A milling spindle holds no. 50 taper tools (ISO 297: gauge 69.85, nose 128.57, two 25.4 mm drive keys, four M16 on 101.6 mm), pulled in from the tail by a 24 mm bar, whose retaining nut needs M42x1.5 at the tail's end. From the nose face, a ring of 100 mm bore lies at 46–60 mm, taper roller bearings of 100 and 80 mm bore at 60–92 and 373–402 mm, then a loose ring up to 412 mm and an M80x2 nut up to 444 mm; a hub with 8 x 42 x 48 x 8 splines drives the tail anywhere between 450–580 and 600–730 mm as the spindle travels. A grease baffle of 81 mm bore, which doesn't turn, lies under the 80 mm bearing at 365–373 mm. It takes 8 kN sideways and 5 kN axially at the nose, 800 N m and 502 rpm, among iron chips, and 60 are built a year.

Ring, bearings and nut go on from the tail, so the seats get smaller from the nose: 100 mm, 86 mm between the bearings, 80 mm, then the splined tail. The whole is 764 mm long.

42CrMo4 is turned from bar, gun-drilled 26 mm for the bar, splined and nitrided. Nitriding gives a hard taper with little distortion over this length. The journals, nose shoulder and taper are then ground in one holding, so that the tool runs true to the bearings.

The splines run from 462 to 742 mm, which keeps at least 115 mm engaged over the travel. They are 47.2 mm across and bear on their flanks only, so the hub doesn't steer the spindle. Below them a 41 mm neck clears the hub's 42 mm bore. It is the weakest section in torsion: 800 N m over 41 mm with a 26 mm hole gives 70 N/mm².

The part in build123d (millimetres):

```python
"""Spindle. Nose to ISO 297 no. 50.

The solid stands on its nose face at z = 0, with the tail up. The heights among the constants are measured from the milling head's underside,
102 above that face when the spindle is drawn up; taking NOSE_Z off them gives the distance from the nose face."""

from math import cos, hypot, radians, sin
from build123d import *

def polar(radius, angle, centre=(0, 0)):
    return centre[0] + radius * cos(radians(angle)), centre[1] + radius * sin(radians(angle))


def bolt_circle(diameter, count, start=0, centre=(0, 0)):
    return [polar(diameter / 2, start + 360 * k / count, centre) for k in range(count)]


PITCH = {3: 0.5, 4: 0.7, 5: 0.8, 6: 1, 8: 1.25, 10: 1.5, 12: 1.75, 16: 2, 20: 2.5, 24: 3}
RELIEF = {1: (1.6, 2), 1.5: (2.3, 3), 1.75: (2.6, 3), 2: (3, 4), 2.5: (3.6, 6), 3: (4.4, 6)}  # at a thread's end, by pitch: off the diameter, width
NOSE_BEARING, TAIL_BEARING = (100, 150, 32, 24), (80, 125, 29, 22)  # 32020 X, 32016 X, with the cup's width
SPINDLE_NUT = (80, 110, 32)
EDGE_BREAK = 0.5
RUNNING = 0.05  # off a shaft that turns or slides in its bore
SPINDLE_TIGHT = 0.025
UNDERCUT = 1.2, 2  # at a ground shoulder: off the diameter, width
GROOVE_ROOT, KEYWAY_ROOT, SHOULDER_ROOT = 0.5, 0.6, 1  # radii in the inside corners of hardened pieces
LAND_EDGE = 0.8  # the radius on the edges of a splined bore's lands
SPINDLE_SPLINE = (8, 42, 48, 8)
SPLINE_PLAY = 0, 0.8, 0.8, 2 * RUNNING  # off the spindle's tail, which bears on its flanks only
SPINDLE_TAIL = tuple(size - play for size, play in zip(SPINDLE_SPLINE, SPLINE_PLAY))
NOSE_Z, NOSE_D, NOSE_LENGTH = -102, 128.57, 46
TAPER, TAPER_D, TAPER_LENGTH, NOSE_BOLTS = 7 / 24, 69.85, 101.8, bolt_circle(101.6, 4, 45)  # ISO 297 no. 50
DRIVE_KEY = (26, 25.4, 25)
DRIVE_KEY_R = 49.5
NOSE_BEARING_Z, TAIL_BEARING_TOP = -42, 300
BAFFLE_THICK = 8
TAIL_COVER_HEIGHT = 10
LOCK_NUT_Z = TAIL_BEARING_TOP + TAIL_COVER_HEIGHT
TAIL_SPLINE, TAIL_TOP, TAIL_THREAD = (360, 640), 662, 42
SPINDLE_D, SPINDLE_NECK = 86, 41  # between its bearings; under its splines
SOCKET_DEPTH, SPINDLE_BORE, TAIL_PITCH, LOCK_NUT_PITCH = 150, 26, 1.5, 2
SPINDLE_THREADS = [(TAIL_THREAD, TAIL_TOP - NOSE_Z, TAIL_SPLINE[1] + 3 - NOSE_Z, TAIL_PITCH),  # size, from, to, pitch
                   (SPINDLE_NUT[0], LOCK_NUT_Z + SPINDLE_NUT[2] + 2 - NOSE_Z, LOCK_NUT_Z - 1 - NOSE_Z, LOCK_NUT_PITCH)]


def hanging(centre, z):
    return Pos(*centre, z) * Rot(180, 0, 0)


def spread(place, points, z=0):
    return [place * Pos(*point, z) for point in points]


ORIGIN = (0, 0)
NOSE_TAPS = [(spread(hanging(ORIGIN, 0), NOSE_BOLTS), 16, 30), (spread(hanging(ORIGIN, DRIVE_KEY[2] / 2), bolt_circle(2 * DRIVE_KEY_R, 2)), 12, 18)]
KEY_SLOT_MOUTH = [(side * (DRIVE_KEY[1] / 2 + EDGE_BREAK - z), z) for side, z in ((-1, EDGE_BREAK), (-1, -1), (1, -1), (1, EDGE_BREAK))]


def outline(points, plane=Plane.XZ, radius=0):
    with BuildSketch(plane) as sketch:
        Polygon(*points, align=None)
        if radius:
            fillet(sketch.vertices(), radius)
    return sketch.sketch


def panel(size, radius=0, place=Location()):
    with BuildSketch(Plane(place)) as sketch:
        RectangleRounded(*size, radius) if radius else Rectangle(*size)
    return sketch.sketch


def discs(diameter, points=(ORIGIN,), place=Location()):
    with BuildSketch(Plane(place)) as sketch:
        with Locations(*points):
            Circle(diameter / 2)
    return sketch.sketch


def turned(outside, inside=0, start=0, edge=0.5, root=0):
    """Half section from steps of (diameter, where it ends); a groove adds the radius of its corners. Inside is a bore or steps.

    Outer corners are broken by edge, shoulders rounded by root; a groove of radius 0 keeps its sharp edges for a circlip."""
    def stairs(steps):
        ends = [start] + [step[1] for step in steps]
        return [(Vector(d / 2, z), *radius) for k, (d, _, *radius) in enumerate(steps) if ends[k] != ends[k + 1] for z in ends[k:k + 2]]

    rim = stairs(outside) + stairs(inside if isinstance(inside, list) else [(inside, outside[-1][1])])[::-1]
    corners, rounded, points = [corner for corner, *_ in rim], [corner for corner in rim if any(corner[1:])], []
    sharp = [corner.Y for corner, *radius in rim if radius == [0]]
    for before, corner, after in zip(corners[-1:] + corners, corners, corners[1:] + corners[:1]):
        come, go = corner - before, after - corner
        outer, room = come.cross(go).Z > 0, min(come.length, go.length)
        if edge and corner.X and outer and room > 3 * edge and corner.Y not in sharp:
            points += [corner - come.normalized() * edge, corner + go.normalized() * edge]
        else:
            points.append(corner)
        if root and not outer and (corner,) in rim and room > root + edge:
            rounded.append((corner, root))
    with BuildSketch(Plane.XZ) as section:
        Polygon(*points, align=None)
        for corner, radius in rounded:
            fillet(section.vertices().sort_by_distance(corner)[0], radius)
    return section.sketch


def journal(diameter, shoulder, end=None):
    """The steps of a ground seat with an undercut: up to its shoulder, or from there to end."""
    depth, width = UNDERCUT
    if end is None:
        return [(diameter, shoulder - width), (diameter - depth, shoulder, GROOVE_ROOT)]
    return [(diameter - depth, shoulder + width, GROOVE_ROOT), (diameter, end)]


def drill(places, diameter, depth):
    """Blind holes that end in the drill's point."""
    r = diameter / 2
    tool = Solid.revolve(outline([(0, 0), (0, -depth - 0.6 * r), (r, -depth), (r, 0)]).face(), 360, Axis.Z)
    with Locations(*places):
        add(tool, mode=Mode.SUBTRACT)


def bore(places, diameter, depth):
    with Locations(*places):
        Cylinder(diameter / 2, depth, align=(Align.CENTER, Align.CENTER, Align.MAX), mode=Mode.SUBTRACT)


def tap(places, size, depth, pitch=None):
    pitch = pitch or PITCH[size]
    drill(places, round(size - pitch, 1), depth + 3 * pitch)
    bore(places, size, depth)


def break_mouths(places, diameter):
    with Locations(*places):
        Cone(diameter / 2 - EDGE_BREAK, diameter / 2 + EDGE_BREAK, 2 * EDGE_BREAK, align=(Align.CENTER, Align.CENTER, Align.MAX), mode=Mode.SUBTRACT)


def at_radius(sketch, radius):
    return [vertex for vertex in sketch.vertices() if abs(hypot(vertex.X, vertex.Y) - radius) < 0.01 and abs(vertex.Y) > 0.01]


def spline_section(spline, hub=True):
    """The corners at the bottom of the grooves are rounded: the outer ones in a hub, the inner ones on a shaft. A hub's lands have rounded edges that clear these."""
    count, minor, major, width = spline
    with BuildSketch() as sketch:
        with PolarLocations(major / 2, count):
            Rectangle(major / 2, width)
        Circle(major / 2, mode=Mode.INTERSECT)
        Circle(minor / 2)
        fillet(at_radius(sketch, (major if hub else minor) / 2), GROOVE_ROOT)
        if hub:
            fillet(at_radius(sketch, minor / 2), LAND_EDGE)
    return sketch.sketch


def spline_gaps(count, minor, major, width):
    """What is cut from a shaft between splines of these sizes."""
    return discs(major + 2) - spline_section((count, minor, major + 4, width), hub=False)


def cut_splines(sizes, start, end):
    extrude(Pos(0, 0, start - SHOULDER_ROOT) * spline_gaps(*sizes), end - start + 2 * SHOULDER_ROOT, mode=Mode.SUBTRACT)


def spindle_socket(stock=0):
    """The taper and the room behind it for a holder's pilot, as radius and depth."""
    small = (TAPER_D - TAPER_LENGTH * TAPER) / 2
    return [((TAPER_D - stock) / 2, 0), (small, TAPER_LENGTH - stock / TAPER), (small, SOCKET_DEPTH)]


def spindle_blank():
    front, rear = NOSE_BEARING_Z + NOSE_BEARING[2] - NOSE_Z, TAIL_BEARING_TOP - TAIL_BEARING[2] - BAFFLE_THICK - 4 - NOSE_Z
    (_, top, tail, _), (nut, nut_end, nut_start, _) = SPINDLE_THREADS
    spline_start, spline_end = (z - NOSE_Z for z in TAIL_SPLINE)
    with BuildPart() as blank:
        revolve(turned([(NOSE_D, NOSE_LENGTH), *journal(NOSE_BEARING[0] + SPINDLE_TIGHT, NOSE_LENGTH, front + 2), (SPINDLE_D, rear),
                        *journal(TAIL_BEARING[0] + SPINDLE_TIGHT, rear, nut_start - 4), (nut - RELIEF[LOCK_NUT_PITCH][0], nut_start, SHOULDER_ROOT), (nut, nut_end),
                        (SPINDLE_NECK, spline_start), (SPINDLE_TAIL[2], spline_end), (TAIL_THREAD - RELIEF[TAIL_PITCH][0], tail, KEYWAY_ROOT), (TAIL_THREAD, top)],
                       SPINDLE_BORE, edge=1, root=SHOULDER_ROOT), Axis.Z)
        with BuildSketch(Plane.XZ) as socket:
            Polygon((0, 0), *spindle_socket(), (0, SOCKET_DEPTH), align=None)
            fillet(socket.vertices().sort_by_distance(spindle_socket()[-1])[0], SHOULDER_ROOT)
        revolve(axis=Axis.Z, mode=Mode.SUBTRACT)
    return blank.part


blank = spindle_blank()
with BuildPart() as spindle:
    add(blank)
    cut_splines(SPINDLE_TAIL, *(z - NOSE_Z for z in TAIL_SPLINE))
    extrude(panel(DRIVE_KEY[1:], KEYWAY_ROOT, Location(Plane.YZ)), NOSE_D, both=True, mode=Mode.SUBTRACT)
    slot = spindle.edges().filter_by_position(Axis.Z, 2, DRIVE_KEY[2])
    chamfer([edge for edge in slot if abs(hypot((edge @ 0.5).X, (edge @ 0.5).Y) - NOSE_D / 2) < 0.01], EDGE_BREAK)
    extrude(outline(KEY_SLOT_MOUTH, Plane.YZ), NOSE_D, both=True, mode=Mode.SUBTRACT)
    for holes in NOSE_TAPS:
        tap(*holes)
    break_mouths(*NOSE_TAPS[0][:2])
    break_mouths([hanging(ORIGIN, 0)], TAPER_D)

result = spindle.part
```
